Body of a binocular's right telescope, gas-tight, down to -20 °C; 50,000 a year. Datum: optical axis; x forward from the eyecup; angles from the bridge side upward.

- Eyepiece tube: M27 x 0.5, x 19.2 to 25.5.
- Prism cage: 24.8 mm, nose 22.6; seats at x 47.1, 16 mm clear. M1.6 screws set it: x 45.6 at 40, 195, 297 degrees. Another closes the purge hole: x 42.2 at 195.
- Objective cell: 28.96 mm, slides x 55.1 to 84.4.
- Window 30 x 1.5 at x 94.4; seal 30.3 outside, 1 mm cord; ring M31 x 0.5, to x 99.5.
- Hinge axis: 25 mm out at 30 degrees. Pin 3.47 mm, x 38.3 to 42.4. Focus rod 3.47 mm with O-ring, x 64.5 to 71; rod and sealed pin 3.97 mm, x 78.2 to 88.4. Between these, a 2 mm cross pin joins rod and cell, under a glued cover.
- Frame knuckles: 6.6 mm, x 43 to 51, 88.8 to 93.4. Friction discs: 7.4 mm, x 37.7 to 38.3, 42.4 to 43.
- Bridge: 18 mm from axis; stop, 300 N.
- Strap lug and strip: 10 mm wide, 195 degrees.

So many bores and seats must line up that I make one piece of it. It is moulded in PC-ABS between two halves with three core pulls, then sprayed. The tool leaves 0.2 mm or more in the front bore, and the lathe cuts the cell's slideway, the window seat and both threads.

The tube is 33.4 mm across, with 2.2 mm of wall round the 29 mm slideway, but 1.8 mm behind the shoulder's pockets and 1.3 mm under the strip. A 1.6 mm baffle with a 16 mm hole seats the prism cage. Pads inside the wall give each M1.6 screw about two diameters of thread.

A shoulder reaches to the bridge and carries three knuckles. Pockets core it out, to avoid thick sections and to clear the friction discs, which reach 0.05 mm past its face; the frame's knuckles stay 0.35 mm short of it. The front hinge bore is 4 mm and the others 3.5 mm, so the rod's O-ring passes the front one freely and enters the next by a cone.

The window seal also enters by a cone, below the thread's crests. Recesses in the outside take the lug and strip.

The part in FreeCAD (millimetres):

```python
"""Right barrel."""

from math import asin, atan2, cos, hypot, pi, radians, sin, sqrt, tan
import FreeCAD as App
import Part
from FreeCAD import Vector

DRAFT = 0.6
SLOPE = tan(radians(DRAFT))
PLAY = 0.1
GLUE = 0.06
FINE = 0.5
FLANK = 0.27
STOCK = 0.2
GATE_ROOM, GATE_W = 0.5, 3.4  # room for what is left of a gate, where no lathe takes it off
BARREL_R, BARREL_X, LENGTH = 16.7, 19.2, 99.5
SHOULDER_X, SHOULDER_Y, SHOULDER_Z, FLARE_R = 28.2, 18, 19.9, 4
SEAM_Z, SEAM = 9.6, 0.3
SCOOP_EDGE = [(33.3, 20.1), (40, 19), (75, 18.3), (101, 15.9)]  # crest, hollow, middle, end: (x, z)
SCOOP_RUNOUT = [(33.3, 20.1), (50, 16.3), (75, 16.15), (101, 16.65)]
TUBE_R, SEAT_END = 13.5, 25.5  # M27 x 0.5 for the eyepiece tube
PRISM_BORE_R, BAFFLE_X, BAFFLE, BAFFLE_R = 12.9, 47.1, 1.6, 8
BORE_R, BORE_X, BORE_END, MOUTH_R = 14.5, 54.5, 94.4, 15.5  # bored for the objective cell; M31 x 0.5 for the front ring
STRIP_ANGLE, STRIP_W, STRIP_T, STRIP_END = 195, 10, 0.9, 91
LUG_X = 27.8
LUG_L = 4
LUG_FOOT_R = 14.3
LUG_FOOT_END = 36.5
ALIGN_X, ALIGN_ANGLES, PURGE_X = 45.6, (40, STRIP_ANGLE, 297), 42.2  # set screws, sealed with lacquer once set
GRUB_D = 1.6
PORT_R = 11.8
PORT_W = 3.6
PORTS = [*((ALIGN_X, angle) for angle in ALIGN_ANGLES), (PURGE_X, STRIP_ANGLE)]
ARM = 25
ARM_ANGLE = 30
HINGE = (ARM * cos(radians(ARM_ANGLE)), ARM * sin(radians(ARM_ANGLE)))  # from the optical axis
HINGE_Z = HINGE[1]
FACE = HINGE[0] - SHOULDER_Y  # from the hinge axis to the shoulder's face
KNUCKLE_R, TOPSIDE, UNDERSIDE = 3.7, 14, 35
REAR_KNUCKLE, SEAL_KNUCKLE, FRONT_KNUCKLE = (38.3, 42.4), (64.5, 71), (78.2, 88.4)
POCKETS = [(30.2, REAR_KNUCKLE[0], 4.8, 12.2), (REAR_KNUCKLE[1], 53, 2.1, 12.2), (54.6, SEAL_KNUCKLE[0], 2.1, 12),
           (FRONT_KNUCKLE[1], 95, 2.1, 9.8)]  # from, to, floor, roof
ROD_ROOM, ROOM_SIDE, ROOM_LAP = (SEAL_KNUCKLE[1], FRONT_KNUCKLE[0], 2.1, 10.45), 19, 1.5
ROD_COVER_T, STEP_L = 1, 1  # the rod cover laps over a step on each knuckle, and into the room's mouth
ROOT_POCKETS, ROOT_R, ROOT_W, ROOT_TOP = [(65.8, 68.8), (80.4, 87)], 18.6, 3, 8.4  # core the two long knuckles out from below
TOP_POCKETS = [(65.8, 68.8, 9.8, 12), (81.5, 84.5, 9.8, 11.4)]  # and the shoulder above them
SMALL_BORE, LARGE_BORE, REAMED, LEAD_IN = 3.5, 4, 0.03, 0.3  # pins and rods are REAMED under the barrel's bores
COVER_END = 96.5
WINDOW_R = 15
WINDOW_T = 1.5
WINDOW_END, WINDOW_SEAT_R, CREST_R = BORE_END + WINDOW_T, WINDOW_R + PLAY, MOUTH_R - FLANK
ENTRY_X, ENTRY_ANGLE, ENTRY_BLEND = WINDOW_END + 0.8, 20, 0.5  # the seal clears the thread's crests, and enters its seat by a cone
ENTRY_END = ENTRY_X + (CREST_R - WINDOW_SEAT_R) / tan(radians(ENTRY_ANGLE))
MOUTH_THREAD_X = ENTRY_X + FINE
TUBE_THREAD = (19, 24)
CUP_R = 16.4


def blended(points, radii):
    """A closed polygon, each corner blended by its radius or left sharp at 0."""
    corners = []
    for before, point, after, radius in zip(points[-1:] + points[:-1], points, points[1:] + points[:1], radii):
        if radius:
            a, b = (before - point).normalize(), (after - point).normalize()
            half = a.getAngle(b) / 2
            middle = (a + b).normalize()
            corners.append((point + a * (radius / tan(half)),
                            point + middle * (radius / sin(half) - radius),
                            point + b * (radius / tan(half))))
        else:
            corners.append((point,))
    edges = []
    for corner, following in zip(corners, corners[1:] + corners[:1]):
        if len(corner) == 3:
            edges.append(Part.Arc(*corner).toShape())
        edges.append(Part.LineSegment(corner[-1], following[0]).toShape())
    return Part.Wire(edges)


def revolved(*points, corner=None, blend=0):
    """A round body about X from its half section, in (x, radius); the corner nearest to a given point may be blended."""
    points = [Vector(x, radius, 0) for x, radius in points]
    radii = [0] * len(points)
    if corner:
        nearest = min(range(len(points)), key=lambda i: points[i].distanceToPoint(Vector(*corner, 0)))
        radii[nearest] = blend
    return Part.Face(blended(points, radii)).revolve(Vector(0, 0, 0), Vector(1, 0, 0), 360)


def drum(radius, start=0, end=LENGTH):
    """A cylinder about X."""
    return Part.makeCylinder(radius, end - start, Vector(start, 0, 0), Vector(1, 0, 0))


def radial(x, angle, radius=0):
    """A placement whose Z looks outward from the optical axis, at that angle from +Y toward +Z."""
    y, z = cos(radians(angle)), sin(radians(angle))
    return App.Placement(Vector(x, y * radius, z * radius), App.Rotation(Vector(1, 0, 0), angle - 90))


def tapered(placement, width, height, depth, taper):
    """A block under a rectangle, which narrows by the taper on its way down to that depth."""
    w, h = width / 2, height / 2
    loss = depth * tan(radians(taper))
    block = Part.makeWedge(-w, 0, -h, loss - h, loss - w, w, depth, h, h - loss, w - loss)
    block.Placement = placement * App.Placement(Vector(0, 0, 0), App.Rotation(Vector(1, 0, 0), -90))
    return block


def knuckle(radius, under=UNDERSIDE, reach=FACE):
    """The section of a barrel's knuckle, from the shoulder's face round the hinge axis."""
    a, b = radians(under), radians(TOPSIDE)
    top = Vector(0, -radius * sin(b), radius * cos(b))
    bottom = Vector(0, radius * sin(a), -radius * cos(a))
    return Part.Face(Part.Wire([
        Part.Arc(bottom, Vector(0, radius, 0), top).toShape(),
        Part.LineSegment(top, Vector(0, -reach, radius / cos(b) - reach * tan(b))).toShape(),
        Part.LineSegment(Vector(0, -reach, radius / cos(b) - reach * tan(b)),
                         Vector(0, -reach, -radius / cos(a) - reach * tan(a))).toShape(),
        Part.LineSegment(Vector(0, -reach, -radius / cos(a) - reach * tan(a)), bottom).toShape()]))


def strip_outline(gap):
    """The side strip seen from outside: square where it meets the lug, round at the front."""
    start, end, side = LUG_X + LUG_L - gap, STRIP_END - STRIP_W / 2, STRIP_W / 2 + gap
    a, b, c, d = Vector(start, -side, 0), Vector(end, -side, 0), Vector(end, side, 0), Vector(start, side, 0)
    return Part.Face(Part.Wire([
        Part.LineSegment(a, b).toShape(),
        Part.Arc(b, Vector(end + side, 0, 0), c).toShape(),
        Part.LineSegment(c, d).toShape(),
        Part.LineSegment(d, a).toShape()]))


def barrel_outside():
    """Tube and shoulder, with the scoop along the top and the seam on the inner side."""
    under = radians(UNDERSIDE)
    apex = (SHOULDER_Y, SHOULDER_Z)
    heel = (SHOULDER_Y, HINGE_Z - KNUCKLE_R / cos(under) - FACE * tan(under))
    turn = pi / 2 + atan2(SHOULDER_Z, SHOULDER_Y) - asin(BARREL_R / hypot(*apex))
    tangent = (BARREL_R * cos(turn), BARREL_R * sin(turn))
    # The underside runs from the heel to the root, where it meets the tube.
    along = heel[0] * cos(under) + heel[1] * sin(under)
    run = along - sqrt(along ** 2 - hypot(*heel) ** 2 + BARREL_R ** 2)
    root = (heel[0] - run * cos(under), heel[1] - run * sin(under))

    def flared(inset):
        start = BARREL_X - inset
        return revolved((start, 0), (start, TUBE_R + 0.4), (start + 0.08, CUP_R + 0.1 - inset), (SHOULDER_X + inset, BARREL_R + 0.15 - inset),
                        (SHOULDER_X + 0.3 + inset, 30), (COVER_END - 1.5, 30), (LENGTH, BARREL_R - 0.3), (LENGTH, 0),
                        corner=(SHOULDER_X, BARREL_R), blend=FLARE_R + inset)

    # The bridge's back in side view: a hollow behind the crest, then one long arch.
    outlines = []
    for y, edge in ((SHOULDER_Y + 0.5, SCOOP_EDGE), (-6, SCOOP_RUNOUT)):
        crest, hollow, middle, end = [Vector(x, y, z) for x, z in edge]
        arch = Part.Arc(end, middle, hollow).toShape()
        chord = crest - hollow
        bisector = arch.tangentAt(arch.LastParameter) + chord * (1 / chord.Length)
        halfway = hollow + bisector * (chord.dot(chord) / (2 * bisector.dot(chord)))
        above_crest, above_end = Vector(crest.x, y, 25), Vector(end.x, y, 25)
        outlines.append(Part.Wire([
            arch,
            Part.Arc(hollow, halfway, crest).toShape(),
            Part.LineSegment(crest, above_crest).toShape(),
            Part.LineSegment(above_crest, above_end).toShape(),
            Part.LineSegment(above_end, end).toShape()]))
    scoop = Part.makeLoft(outlines, True, True)

    seam = Part.makeBox(SHOULDER_X + 1, 20, SEAM, Vector(0, 0, SEAM_Z - SEAM / 2)).cut(flared(SEAM))

    root, heel, apex, tangent = [Vector(0, y, z) for y, z in (root, heel, apex, tangent)]
    section = Part.Face(Part.Wire([
        Part.Arc(tangent, Vector(0, 0, -BARREL_R), root).toShape(),
        Part.LineSegment(root, heel).toShape(),
        Part.LineSegment(heel, apex).toShape(),
        Part.LineSegment(apex, tangent).toShape()]))
    return section.extrude(Vector(LENGTH + 1, 0, 0)).common(flared(0)).cut(scoop).cut(seam)


def drafted(start, end, low, high, taper):
    """A block that reaches into the shoulder along the mould's draw; at the hinge axis it runs from x = start to end."""
    placement = (radial((start + end) / 2, STRIP_ANGLE - 180, ARM + 3)
                 * App.Placement(Vector(0, -(low + high) / 2, 0), App.Rotation()))
    return tapered(placement, end - start + 8 * tan(radians(taper)), high - low, 22, taper)


def barrel_bore():
    """As moulded, from the rear: prism room with the set screws' pads, baffle, objective guide, window seat."""
    front, guide, seat = BAFFLE_X + BAFFLE, BORE_R - STOCK, WINDOW_SEAT_R - STOCK
    bore = revolved((BARREL_X, 0), *[(x, PRISM_BORE_R - (x - SEAT_END) * SLOPE) for x in (BARREL_X, BAFFLE_X)], (BAFFLE_X, BAFFLE_R),
                    (front, BAFFLE_R + 0.1), (front, guide - (BORE_END - front) * SLOPE), (BORE_END + STOCK, guide),
                    (BORE_END + STOCK, seat), (LENGTH, seat + 0.05), (LENGTH, 0))
    for x, angle in PORTS:
        # X outward, Z along the optical axis
        turned = App.Rotation(Vector(1, 0, 0), angle) * App.Rotation(Vector(1, 1, 1), 120)
        placement = (App.Placement(Vector(BAFFLE_X, 0, 0), turned)
                     * App.Placement(Vector(PORT_R + 1, 0, 0), App.Rotation()))
        bore = bore.cut(tapered(placement, 2, PORT_W, BAFFLE_X - x + PORT_W / 2, DRAFT))
    return bore


def shoulder_pockets(sizes):
    pockets = [drafted(*pocket, DRAFT) for pocket in sizes]
    return pockets[0].multiFuse(pockets[1:]).cut(drum(BARREL_R - 0.4))


def root_pockets():
    placement = radial(0, STRIP_ANGLE + 90, -ROOT_TOP)
    pockets = []
    for start, end in ROOT_POCKETS:
        sections = []
        for height, spread in ((0, 0), (50, 50 * SLOPE)):
            left, right = start - spread, end + spread
            near, far = -ROOT_R - ROOT_W / 2 - spread, -ROOT_R + ROOT_W / 2 + spread
            corners = [placement.multVec(Vector(x, y, height))
                       for x, y in ((left, near), (right, near), (right, far), (left, far))]
            sections.append(blended(corners, [0.6 + spread] * 4))
        pockets.append(Part.makeLoft(sections, True, True))
    return pockets[0].multiFuse(pockets[1:])


def hinge_core():
    """The two front knuckles are moulded hollow, with stock for the drill."""
    return revolved((SEAL_KNUCKLE[0] - 1, 0), (SEAL_KNUCKLE[0] - 1, SMALL_BORE / 2 - 0.45),
                    (LENGTH, LARGE_BORE / 2 - 0.1), (LENGTH, 0)).translated(Vector(0, *HINGE))


def barrel_moulding():
    """The right barrel as it leaves the mould, whose halves part along the side strip's direction."""
    start, end, floor, roof = ROD_ROOM
    rebate = drafted(start - STEP_L, end + STEP_L, floor, roof, DRAFT).common(
        Part.makeBox(LENGTH, 20, 40, Vector(0, SHOULDER_Y - ROOM_LAP - GLUE, -20)))

    knuckles = []
    for section, spans in ((knuckle(KNUCKLE_R), [REAR_KNUCKLE, (SEAL_KNUCKLE[0], start - STEP_L), (end + STEP_L, FRONT_KNUCKLE[1])]),
                           (knuckle(KNUCKLE_R - ROD_COVER_T - GLUE, ROOM_SIDE, FACE + 2 * ROOM_LAP),
                            [(start - 2 * STEP_L, start), (end, end + 2 * STEP_L)])):
        row = section.extrude(Vector(LENGTH, 0, 0)).translated(Vector(0, *HINGE))
        for span in spans:
            knuckles.append(row.common(drafted(*span, -5, 15, -DRAFT)))
    knuckles = knuckles[0].multiFuse(knuckles[1:])

    foot_l, foot_w = LUG_FOOT_END - LUG_X + 2 * PLAY, STRIP_W + 2 * PLAY
    foot = Part.makeBox(foot_l, foot_w, 5, Vector(-foot_l / 2, -foot_w / 2, 0))
    foot = foot.fuse(Part.makeBox((LUG_FOOT_END - LUG_X) / 2 + GATE_ROOM, GATE_W, 5, Vector(0, -GATE_W / 2, 0)))  # clears the lug's gate
    foot.Placement = radial((LUG_X + LUG_FOOT_END) / 2, STRIP_ANGLE, LUG_FOOT_R - PLAY)
    recess = strip_outline(PLAY).extrude(Vector(0, 0, 20))
    recess.Placement = radial(0, STRIP_ANGLE)
    recess = recess.cut(drum(BARREL_R - STRIP_T)).fuse(foot)

    return (barrel_outside()
            .cut(shoulder_pockets(POCKETS)).cut(recess).cut(rebate).cut(drafted(*ROD_ROOM, DRAFT)).cut(barrel_bore())
            .fuse(knuckles)
            .cut(root_pockets()).cut(shoulder_pockets(TOP_POCKETS)).cut(hinge_core())
            .removeSplitter())


def reamed(d, start, end, lead_in=0):
    """A hinge bore, with a lead-in for an O-ring at its front end."""
    mouth = [(end - lead_in, d / 2), (end + PLAY, d / 2 + lead_in + PLAY)] if lead_in else [(end + PLAY, d / 2)]
    return revolved((start - PLAY, 0), (start - PLAY, d / 2), *mouth, (end + PLAY, 0)).translated(Vector(0, *HINGE))


def window_seat():
    """Bored in one pass: the thread's crests, the seal's lead-in with its rounded edge, and the seat of seal and window."""
    return revolved((BORE_END, 0), (BORE_END, WINDOW_SEAT_R), (ENTRY_X, WINDOW_SEAT_R), (ENTRY_END, CREST_R), (LENGTH, CREST_R), (LENGTH, 0),
                    corner=(ENTRY_X, WINDOW_SEAT_R), blend=ENTRY_BLEND)


def make_right_barrel():
    barrel = barrel_moulding()
    for turning in (drum(TUBE_R, 0, TUBE_THREAD[1] + FINE), drum(TUBE_R - FLANK, 0, SEAT_END), drum(BORE_R, BORE_X),
                    window_seat(), drum(MOUTH_R, MOUTH_THREAD_X)):
        barrel = barrel.cut(turning)
    for bore in (reamed(SMALL_BORE, *REAR_KNUCKLE), reamed(SMALL_BORE, *SEAL_KNUCKLE, (LARGE_BORE - SMALL_BORE) / 2 - REAMED),
                 reamed(LARGE_BORE, *FRONT_KNUCKLE, LEAD_IN)):
        barrel = barrel.cut(bore)
    for x, angle in PORTS:
        hole = Part.makeCylinder(GRUB_D / 2, BARREL_R + 0.1)
        hole.Placement = radial(x, angle)
        barrel = barrel.cut(hole)
    return barrel


result = make_right_barrel()
Part.show(result)
```
